A small junction board has to live inside a hollow casting, and be serviced from outside. Design the cover that closes the opening and carries the board on its back, so that both come out together.

From the opening's centre: it is 136 × 82 mm with 15 mm corners, and the wall round it is flat, with M4 threads at ±76 and ±48 mm. The board is 120 × 70 mm, with holes for M3 at ±55 and ±30 mm, and needs 7 mm of air between it and the cover. Nothing may stick out on the outside but the cover's own screws. The robot starts and stops hard, but the board weighs little. Make it for 120 a year, in a clean room.

Cover and board carrier are one flat sheet. Steel DC01, 2 mm thick, suits it, because self-clinching M3 stand-offs can be pressed in; they are 10 mm long, end flush with the outside and hold the board 8 mm behind the sheet.

The sheet is 170 × 115 mm, which laps the opening by 17 and 16.5 mm and takes the M4 holes in that lap. Corners are rounded to 14 mm. The board passes through the opening with 8 mm to spare at its ends and 6 mm at its sides.

It is laser-cut and powder coated. The four stand-off holes, 4.2 mm at ±55 and ±30, are drilled for a true size and masked during coating, since paint in them would spoil the press fit. The four 4.5 mm screw holes need no such care.

CAD program (OpenSCAD, mm):

```openscad
// Board hatch.

$fn = 96;

clear_m4 = 4.5;
sheet = 2;
hatch = [170, 115];
hatch_radius = 14;
hatch_holes = [for (x = [-76, 76], y = [-48, 48]) [x, y]];
board_holes = [for (x = [-55, 55], y = [-30, 30]) [x, y]];
standoff_d = 4.2;
eps = 0.01;

module rectangle(size, r) {
    offset(r)
        square([size[0] - 2 * r, size[1] - 2 * r], center = true);
}

module drilled(places, d, depth) {
    for (p = places)
        translate([p[0], p[1], -eps])
            cylinder(d = d, h = depth + 2 * eps);
}

module cover_plate(size, holes, radius = 6, screw_d = clear_m4, t = sheet) {
    difference() {
        linear_extrude(t)
            rectangle(size, radius);
        drilled(holes, screw_d, t);
    }
}

module board_hatch() {
    difference() {
        cover_plate(hatch, hatch_holes, radius = hatch_radius);
        drilled(board_holes, standoff_d, sheet);  // for M3 self-clinching stand-offs
    }
}

board_hatch();
```
